Design the plate that joins two steered wheel units to the frame of a mobile base; 400 a year, indoors.
- Datum: x from the centreline, y forward from the base's centre, z up from the ground.
- Wheel units at (±169, 194): body 80 in diameter, entered from below, with a flange of 102 that bears at z = 156. Four M5 screws each, on a 91 circle at 45°.
- Frame: flat top at z = 156, 150 wide. M6 threads at (±55, 178) and (±55, 226); two holes of 6.4 at (±30, 200) for 6 mm dowels that are pressed into the plate.
- Deck posts stand on top at (±91, 244), held by M6 screws from below.
- M4 threads for a connector box at (±70, 157) and a camera at (±22, 238).
- Two plugs, 20 in diameter, hang down at (±21, 157), and a drain hose, 8 in diameter, at (55, 137).
- Load: 2,400 N upward at each wheel, as a shock.
- Room: x within ±237, y from 136 to 262, with the front corners rounded by 53.

Bending decides the thickness. Each wheel pushes up 169 - 55 = 114 mm outside the frame bolts, so the middle carries 2,400 x 0.114 = 274 N m. At the dowel holes 82 mm of width is left. With 10 mm of S355 that gives about 200 MPa against a yield of 355. A 6 mm plate would reach some 560 MPa.

The outline is laser cut from plate, 446 long. Its ends are rounded and leave 14 mm of steel round each seat. A notch in the rear edge, up to y = 170, lets the plugs and the hose hang free.

The seats centre the steering, so they are bored to 80 after cutting, with a 1 mm chamfer underneath that leads the units in from below. Dowel holes are reamed and the small fixings tapped straight into the plate, which saves nuts. Zinc plating protects it without filling the fits as paint would.

The part in OpenSCAD (millimetres):

```openscad
// Front plate.

$fn = 180;
eps = 0.01;

WHEELBASE = 388;
TRACK = 338;
SIDES = [1, -1];
OPENING_Y = 157;
FRAME_SCREW_X = 91;
POST_Y = 244;
UNIT_D = 80;
UNIT_PCD = 91;
SEAT_CHAMFER = 1;
PLATE_Z = 156;
PLATE_T = 10;
PLATE_END_R = 54;
PLATE_BOLTS = [for (side = SIDES, y = [178, 226]) [side * 55, y]];
PLATE_DOWELS = [for (side = SIDES) [side * 30, 200]];
PLATE_NOTCH_X = [62, 47];  // room for the plugs under the deck's sockets
PLATE_NOTCH_Y = 170;
WELL_SCREW_X = 70;
CAMERA_PITCH = 44;
CAMERA_FOOT_Y = 238;
CLEAR_5 = 5.5;
CLEAR_6 = 6.6;

function unit(v) = v / norm(v);

// The arc of radius r that rounds corner p between its neighbours a and b.
function corner_arc(a, p, b, r) =
    let (
        u = unit(a - p),
        v = unit(b - p),
        half = acos(u * v) / 2,
        centre = p + unit(u + v) * r / sin(half),
        start = p + u * r / tan(half) - centre,
        from = atan2(start.y, start.x),
        sweep = sign(cross(-u, v)) * (180 - 2 * half),
        steps = ceil($fn * abs(sweep) / 360)
    )
    [for (k = [0 : steps])
        let (t = from + sweep * k / steps)
        centre + r * [cos(t), sin(t)]];

// A closed outline. The third number of each point rounds that corner.
module outline(points) {
    n = len(points);
    xy = [for (p = points) [p[0], p[1]]];
    polygon([for (i = [0 : n - 1])
        each corner_arc(xy[(i + n - 1) % n], xy[i], xy[(i + 1) % n], points[i][2])]);
}

function circle_of(pcd, count, start = 0) =
    [for (k = [0 : count - 1])
        let (a = start + k * 360 / count)
        pcd / 2 * [cos(a), sin(a)]];

// Holes through the plate, whose underside is at z = 0.
module holes(points, d) {
    for (p = points)
        translate([p.x, p.y, -eps])
            cylinder(d = d, h = PLATE_T + 2 * eps);
}

// The points of one half of an outline, and their mirror images across x = 0.
function mirrored(half) =
    concat(half, [for (i = [len(half) - 1 : -1 : 0]) [-half[i][0], half[i][1], half[i][2]]]);

UNIT_SCREWS = circle_of(UNIT_PCD, 4, 45);
AXLE_Y = WHEELBASE / 2;
WELL_SCREWS = [for (side = SIDES) [side * WELL_SCREW_X, OPENING_Y]];
CAMERA_FEET = [for (side = SIDES) [side * CAMERA_PITCH / 2, CAMERA_FOOT_Y]];

module unit_seats(y) {
    for (side = SIDES)
        translate([side * TRACK / 2, y, 0]) {
            holes([[0, 0]], UNIT_D);
            translate([0, 0, -eps])
                cylinder(r1 = UNIT_D / 2 + SEAT_CHAMFER + eps,
                         r2 = UNIT_D / 2 - eps,
                         h = SEAT_CHAMFER + 2 * eps);
            holes(UNIT_SCREWS, CLEAR_5);
        }
}

module front_plate() {
    r = PLATE_END_R;
    end = TRACK / 2 + r;

    translate([0, 0, PLATE_Z])
        difference() {
            linear_extrude(PLATE_T)
                outline(mirrored([
                    [PLATE_NOTCH_X[1], PLATE_NOTCH_Y, 8],
                    [PLATE_NOTCH_X[0], AXLE_Y - r, 5],
                    [end, AXLE_Y - r, r - 4],
                    [end, AXLE_Y + r, r - 4],
                    [FRAME_SCREW_X + 24, AXLE_Y + r, 10],
                    [FRAME_SCREW_X + 12, POST_Y + 14, 6]
                ]));
            unit_seats(AXLE_Y);
            holes(PLATE_BOLTS, CLEAR_6);
            holes([for (side = SIDES) [side * FRAME_SCREW_X, POST_Y]], CLEAR_6);
            holes(PLATE_DOWELS, 6);
            holes(concat(WELL_SCREWS, CAMERA_FEET), 4);
        }
}

front_plate();
```
